A wedge-shaped box carries a checkweigher's conveyors and scale, and holds circuit boards. This part is its top, back and nose, between two cheeks 468.9 mm apart. x runs back from the belts' centre line, y along the belts from the middle, z up from the top.

- Cheeks' outline: level top from x −265; nose down to x −300, z −73; underside falling 12° to the rear.
- A screwed cover closes the underside on foam 22 wide, with M5 screws at y 0 and ±190 at each end.
- Behind: a lift nut occupies x 266 to 296. Its lug, on the back at z −148, lifts about 680 N.
- Six scale posts of 19.05 diameter pass through at x ±55, y −109.5, −52.5 and 67.5.
- M12 cable glands: (60, ±185), (−60, −185), (190, ±110).

Rails, conveyors and packs put about 440 N on top. Hosed daily, IP65. 300 a year.

Circuit boards sit inside this box, so every seam is a possible leak. Top, back, nose and both end ledges are therefore one sheet with four bends, and only its side edges are welded to the cheeks. The ledges are bent first, while the sheet is still open.

It is 304 stainless, 3.04 mm thick and laser-cut. The back stands at x = 262, 4 mm clear of the lift nut. Being upright and welded to both cheeks, it takes the lift's 680 N largely in its own plane.

The ledges, 29 mm long at the nose and 40 at the back, give the cover's foam a seat. Their 8 mm holes take closed clinch nuts, so no water creeps in along the screws.

The scale posts have 19.25 mm holes, a gap of 0.1 all round that is welded shut. Glands get 12.3 mm holes. The cut edges are broken by 0.3 mm before welding.

CAD program (OpenSCAD, mm):

```openscad
// Carrier deck. Back, top and nose in one sheet, with a ledge for the cover at each end.

$fn = 96;
eps = 0.01;

SIDES = [1, -1];
THIN = 1.52;
SHEET = 3.04;
BRUSHED_EDGE = 0.3;  // brushed off the cut edges that a hand meets
GLAND_HOLE = 12.3;
CLOSED_NUT_HOLE = 8;
HALF_W = 250;
INNER_W = HALF_W - SHEET;
FRONT_X = 300;
SLIDER_T = 7.938;
SHIM = THIN;
CHEEK_W = INNER_W - SHIM - SLIDER_T;
DECK_W = CHEEK_W - SHEET;
NOSE_X = -300;
BROW_X = -265;
BACK_X = FRONT_X - 38;
NOSE_H = 73;
BELLY_SLOPE = 12;
BELLY_L = (BACK_X - NOSE_X) / cos(BELLY_SLOPE);
LEDGE = 29;
REAR_LEDGE = 40;
HATCH_L = BELLY_L - LEDGE - REAR_LEDGE;
HATCH_MIDDLE = LEDGE + HATCH_L / 2;
COVER_SEAL_W = 22;
END_SCREWS = [for (side = SIDES, y = [-190, 0, 190])
    [HATCH_MIDDLE + side * (HATCH_L + COVER_SEAL_W) / 2, y]];
DECK_GLANDS = [[60, -185], [190, -110], [60, 185], [190, 110], [-60, -185]];
SHORT = 325;
LONG = 400;
SCALE_Y = SHORT - (SHORT + LONG + LONG) / 2 + LONG / 2;
POST_D = 19.05;
POST_X = 55;
SCALE_POSTS = [for (side = SIDES, y = [-72, -15, 105]) [side * POST_X, y]];

edge_break = BRUSHED_EDGE;
bend = 2 * SHEET;  // outer radius of the bends

// Places its children on the carrier's underside: x runs along it, z into the carrier.
module belly() {
    translate([NOSE_X, 0, -NOSE_H]) rotate([0, BELLY_SLOPE, 0]) children();
}

// The outline of the carrier, so far inside the sheet's outer face.
module section(inset) {
    offset(r = bend - inset) offset(delta = -bend)
        polygon([
            [NOSE_X, -NOSE_H],
            [BACK_X, -NOSE_H - (BACK_X - NOSE_X) * tan(BELLY_SLOPE)],
            [BACK_X, 0],
            [BROW_X, 0]
        ]);
}

module slab(inset, y_min, y_max) {
    translate([0, y_max, 0]) rotate([90, 0, 0])
        linear_extrude(y_max - y_min) section(inset);
}

module outside() {
    hull() {
        slab(0, -DECK_W + edge_break, DECK_W - edge_break);
        slab(edge_break, -DECK_W, DECK_W);
    }
}

// The hollow flares at both sides, to break the inner edges.
module inside() {
    slab(SHEET, -DECK_W - eps, DECK_W + eps);
    for (m = [0, 1]) mirror([0, m, 0])
        hull() {
            slab(SHEET + 1, DECK_W - edge_break - 1, DECK_W - edge_break - 1 + eps);
            slab(SHEET - edge_break - eps, DECK_W + eps, DECK_W + 1);
        }
}

// The opening between the ledges, with their edges broken.
module hatch() {
    start = LEDGE;
    end = LEDGE + HATCH_L;
    flare = edge_break + eps;
    belly() rotate([90, 0, 0])
        linear_extrude(2 * DECK_W + 4, center = true)
            polygon([
                [start - flare, -eps],
                [end + flare, -eps],
                [end, edge_break],
                [end, SHEET - edge_break],
                [end + flare, SHEET + eps],
                [start - flare, SHEET + eps],
                [start, SHEET - edge_break],
                [start, edge_break]
            ]);
}

// Holes up through a sheet whose lower face is at z = 0.
module drill(points, diameter) {
    for (p = points)
        translate([p[0], p[1], -eps])
            cylinder(d = diameter, h = SHEET + 2 * eps);
}

difference() {
    outside();
    inside();
    hatch();
    translate([0, 0, -SHEET]) {
        // the scale's posts are welded in all round
        translate([0, SCALE_Y, 0]) drill(SCALE_POSTS, POST_D + 0.2);
        // glands for the leads of motors, barrier and cell
        drill(DECK_GLANDS, GLAND_HOLE);
    }
    belly() drill(END_SCREWS, CLOSED_NUT_HOLE);
}
```
